The left cheek of a robot's shoulder fork is removable, so that the arm can be hung in the fork first; it then carries the arm's support bearing on a sleeve. Measured from the base axis (x to the rear), the table and the arm's midplane, the arm axis lies at x = −50, height 475; the sleeve has a 132 mm pilot and a 156 mm flange that seats 100 mm from the midplane, the arm's drum ends at 88.5 mm, a domed cover seats at 110 mm, and the shoulder offers a flat seat at 90 mm, from height 279 to 344 and at least 84 mm to each side. A cable bundle of 31 × 19 mm crosses outward at height 312 and is clamped at height 366, the shoulder's earth lead is held by an M4 screw at x = −68, height 360, the bearing brings up to 2 kN in any direction across the arm axis, coolant splashes the outside, and 300 are needed a year.

The planes fix the thickness: 20 mm at the rim, between shoulder seat and cover. A pocket takes the middle down to a 12 mm web, milled to 10 mm where the sleeve's flange sits. The upper end is an arc of about 96 mm radius about the arm axis: 98 mm at the midplane, less the casting's draft.

A356 sand casting gives rim, pocket, bearing hole and a 72 × 34 mm cable window in one piece. Faces and bores are then milled from two sides.

Two 6 mm dowels, 128 mm apart, bring the bearing back to the same place after service. Four M8 screws hold the foot. With 2 kN acting 168 mm above their centre, the worst one carries about 1.5 kN across. At a friction of 0.15 that needs 10 kN of clamping, which an M8 gives.

The 132.1 mm pilot bore has a little extra clearance, so the sleeve can be lined up before its six M5 screws are tightened. The clamp has a milled seat with two M4 threads.

CAD program (CadQuery, mm):

```python
"""Shoulder support."""

import math
import cadquery as cq

SHOULDER_HEIGHT, SHOULDER_AHEAD = 475, 50
J2 = (-SHOULDER_AHEAD, SHOULDER_HEIGHT)
DRAFT, STOCK, OVERRUN = 1.2, 2, 6  # the casting's draft in degrees and its machining stock; how far a plain bore's cut runs out past its mouth
LEAD = 0.6
PRESS = 0.02
FLOAT = 0.1  # more clearance in the large pilots, in which a unit is lined up before its screws are tightened
ZERO_SLOT = 4  # this cheek and the arm's drum have a slot each, and the arm is at zero when a gauge key of this width lies in both
PITCH = {4: 0.7}
CLEARANCE = {8: 9}


def clock(centre, r, angle):
    """A point r from the centre, turned from straight up toward the rear."""
    return centre[0] + r * math.sin(math.radians(angle)), centre[1] + r * math.cos(math.radians(angle))


def beyond(a, b, by):
    """The point that far past b on the line from a."""
    k = by / math.dist(a, b)
    return b[0] + k * (b[0] - a[0]), b[1] + k * (b[1] - a[1])


def tangent(centre, r, corner, turn):
    """The angle at which a line from the corner touches the circle."""
    u, v = corner[:2]
    return math.atan2(v - centre[1], u - centre[0]) + turn * math.acos(r / math.dist(centre, (u, v)))


def pear(centre, r, *corners):
    """A round end, and from its tangents a polygon through the corners, counter-clockwise; a third number rounds that corner."""
    start, end = tangent(centre, r, corners[-1], 1), tangent(centre, r, corners[0], -1)
    crown = start + (end - start) % math.tau / 2
    a, b, c = (cq.Vector(centre[0] + r * math.cos(t), centre[1] + r * math.sin(t)) for t in (start, crown, end))
    points = [c, *(cq.Vector(*p[:2]) for p in corners), a]
    lines = [cq.Edge.makeLine(p, q) for p, q in zip(points, points[1:])]
    face = cq.Face.makeFromWires(cq.Wire.assembleEdges([cq.Edge.makeThreePointArc(a, b, c), *lines]))
    for u, v, *radius in corners:
        if radius:
            corner = min(face.Vertices(), key=lambda p: math.dist((p.X, p.Y), (u, v)))
            face = face.fillet2D(radius[0], [corner])
    return cq.Sketch().face(face.outerWire())


def side(y):
    """The sketch plane at that y, seen from the left: x to the rear, y up."""
    return cq.Workplane("XZ", origin=(0, y, 0))


def turned(*corners):
    """A body of revolution about the y axis from (radius, y) corners."""
    return cq.Workplane("XY").polyline(corners).close().revolve(360, (0, 0, 0), (0, 1, 0))


def drilled(d, core, depth, drill_depth):
    """A blind hole from the origin toward +y, ending in the drill's point."""
    return turned(
        (0, 0), (d / 2, 0), (d / 2, depth), (core / 2, depth), (core / 2, drill_depth), (0, drill_depth + 0.3 * core)
    )


def tapped(m, engaged):
    """A blind thread for a screw that reaches that far into it."""
    depth = round(engaged + 1.6 * PITCH[m], 1)
    return drilled(m, round(m - PITCH[m], 1), depth, depth + 1.6 * PITCH[m])


J2_BEARING = (130, 165, 18)
SLEEVE_STEP = 2  # a support sleeve's pilot over its journal
DOWEL = (6, 16)
CLAMP_HOLES = 52
CLAMP_EAR = 7
CLAMP_WIDE = 14
VASE = [(241, 0, 131), (280, 0, 132), (320, -7, 140), (370, -22, 155), (420, -39, 167), (475, -50, 172), (530, -50, 163), (580, -50, 137)]  # z, centre, radius
CHEEK_R, CHEEK_FRONT, CHEEK_REAR = 98, (-103, 318), (96, 325)
CHEEK_WAIST = (75, 380, 300)  # the rear edge is drawn in where the upper arm's skirt comes down on it
CHEEK_IN, CHEEK_OUT, CHEEK_WEB, LEDGE = 90, 110, 100, 279
HUMP_FOOT = (131, 264)
J2_ZERO = 45
SHOULDER_WINDOW = (-36, 36, 301, 335)
SHOULDER_DOWELS = [(-64, 290), (64, 290)]
J2_SLEEVE = (119, 156, 6)  # bore, flange, its thickness
RIM_ANGLES = (-101, -12, 75)
SHOULDER_COVER_AT = [clock(J2, 90, a) for a in RIM_ANGLES] + [(-105, 362), (64, 388), (-42, 288), (42, 288)]
SUPPORT_FOOT_AT = [(-1.5 - 85.5, 291), (-1.5 + 85.5, 291)]  # centred on the cheek, which leans forward
SUPPORT_FOOT_SEAT = CHEEK_IN + 6
SUPPORT_WEB_AT = [(-62, 324), (52, 324)]
SHOULDER_CLAMP_AT = (-8, 366)
SHOULDER_EARTH_AT = (-68, 360)
DRUM_R = 97

# The round, swelling form that the shoulder and its covers are cut from
vase = cq.Solid.makeLoft(
    [cq.Workplane(cq.Plane((x, 0, z), (-1, 0, 0), (0, 0, 1))).circle(r).val() for z, x, r in VASE]
)

# The left cheek: a round head that runs down into a flared foot
touch = tangent(J2, CHEEK_R, CHEEK_FRONT, -1)
front_top = (J2[0] + CHEEK_R * math.cos(touch), J2[1] + CHEEK_R * math.sin(touch))
head = side(0).placeSketch(
    pear(J2, CHEEK_R, beyond(front_top, CHEEK_FRONT, 20), beyond(CHEEK_WAIST[:2], CHEEK_REAR, 20), CHEEK_WAIST)
).extrude(CHEEK_OUT, taper=DRAFT)
flare = HUMP_FOOT[0] + 14
foot = (
    side(0)
    .polyline([
        (-flare, LEDGE + 11),
        (-flare, LEDGE - 1),
        (flare, LEDGE - 1),
        (flare, LEDGE + 11),
        beyond((flare, LEDGE + 11), CHEEK_REAR, 30),
        beyond((-flare, LEDGE + 11), CHEEK_FRONT, 30),
    ])
    .close()
    .extrude(CHEEK_OUT, taper=DRAFT)
)
inside = cq.Workplane("XZ", origin=(0, 10, SHOULDER_HEIGHT)).rect(1000, 1000).extrude(CHEEK_IN + 10)
support = head.union(foot).cut(inside).intersect(cq.Workplane(obj=vase))

# The tray behind the cover, and the window in its web
tray = side(-CHEEK_OUT - STOCK - 1).placeSketch(
    pear(J2, CHEEK_R - 15, (-94, 348, 30), (-62, 297, 10), (58, 297, 10), (71, 335, 30))
).extrude(-(CHEEK_OUT - CHEEK_WEB + 1), taper=3)
u0, u1, v0, v1 = SHOULDER_WINDOW
window = (
    cq.Workplane("XZ", origin=((u0 + u1) / 2, -CHEEK_WEB - 3, (v0 + v1) / 2))
    .placeSketch(cq.Sketch().rect(u1 - u0, v1 - v0).vertices().fillet(8))
    .extrude(-(CHEEK_WEB - CHEEK_IN + 6), taper=3)
)
support = support.cut(tray).cut(window)

# seat and pilot of the sleeve
sleeve_seat = side(-CHEEK_WEB).center(*J2).circle(J2_SLEEVE[1] / 2 + 1).extrude(STOCK + OVERRUN)
pilot_r = (J2_BEARING[0] + SLEEVE_STEP + FLOAT) / 2
pilot_deep = CHEEK_WEB - CHEEK_IN + 1
pilot = turned(
    (0, 0), (pilot_r + LEAD, 0), (pilot_r, LEAD), (pilot_r, pilot_deep), (0, pilot_deep)
).translate((J2[0], -CHEEK_WEB, J2[1]))
support = support.cut(sleeve_seat).cut(pilot)

# zero slot, from the drum's edge out through the rim
zero_slot = (
    side(-CHEEK_IN - 6)
    .center(*clock(J2, DRUM_R - 2 + 0.75 * ZERO_SLOT, J2_ZERO))
    .slot2D(2.5 * ZERO_SLOT, ZERO_SLOT, 90 - J2_ZERO)
    .extrude(-7)
)
support = support.cut(zero_slot)

# seats for the shoulder support corner screws, which run out to the edge
for (u, v), way in zip(SUPPORT_FOOT_AT, (-1, 1)):
    support = support.cut(side(-SUPPORT_FOOT_SEAT).center(u + 8 * way, v).slot2D(32, 16).extrude(20))

# seats for the shoulder support screws
support = support.cut(side(-CHEEK_WEB).pushPoints(SUPPORT_WEB_AT).circle(8).extrude(12))

# seat of the harness clamp
clamp_seat = (
    cq.Workplane("XZ", origin=(SHOULDER_CLAMP_AT[0], -CHEEK_WEB, SHOULDER_CLAMP_AT[1]))
    .placeSketch(cq.Sketch().rect(CLAMP_HOLES + 2 * (CLAMP_EAR + 6), 2 * CLAMP_WIDE).vertices().fillet(10))
    .extrude(80)
)
support = support.cut(clamp_seat)

# spot face for the shoulder earth screw
support = support.cut(side(-CHEEK_WEB).center(*SHOULDER_EARTH_AT).circle(11).extrude(3))

# clearance for the support's screws, and M5 through the web for the J2 sleeve screws
screw_holes = side(1 - CHEEK_IN).pushPoints(SUPPORT_FOOT_AT + SUPPORT_WEB_AT).circle(CLEARANCE[8] / 2).extrude(CHEEK_WEB - CHEEK_IN + 1)
sleeve_holes = side(1 - CHEEK_IN).center(*J2).polarArray(72, 0, 360, 6).circle(2.5).extrude(CHEEK_WEB - CHEEK_IN + 1)
support = support.cut(screw_holes).cut(sleeve_holes)

# dowels
dowel_d = DOWEL[0] + PRESS
dowel_deep = DOWEL[1] / 2 + 1
dowel_hole = drilled(dowel_d, round(dowel_d - 0.2, 1), dowel_deep, dowel_deep + 1).mirror("XZ")
for u, v in SHOULDER_DOWELS:
    support = support.cut(dowel_hole.translate((u, -CHEEK_IN, v)))

# M4 for the shoulder clamp screws and the shoulder earth screw
clamp_u, clamp_v = SHOULDER_CLAMP_AT
for u, v in [(clamp_u - CLAMP_HOLES / 2, clamp_v), (clamp_u + CLAMP_HOLES / 2, clamp_v), SHOULDER_EARTH_AT]:
    support = support.cut(tapped(4, 6 - 1).translate((u, -CHEEK_WEB, v)))

# M4 for the left shoulder cover screws
for u, v in SHOULDER_COVER_AT:
    support = support.cut(tapped(4, 16 - 9).translate((u, -CHEEK_OUT, v)))

result = support
```
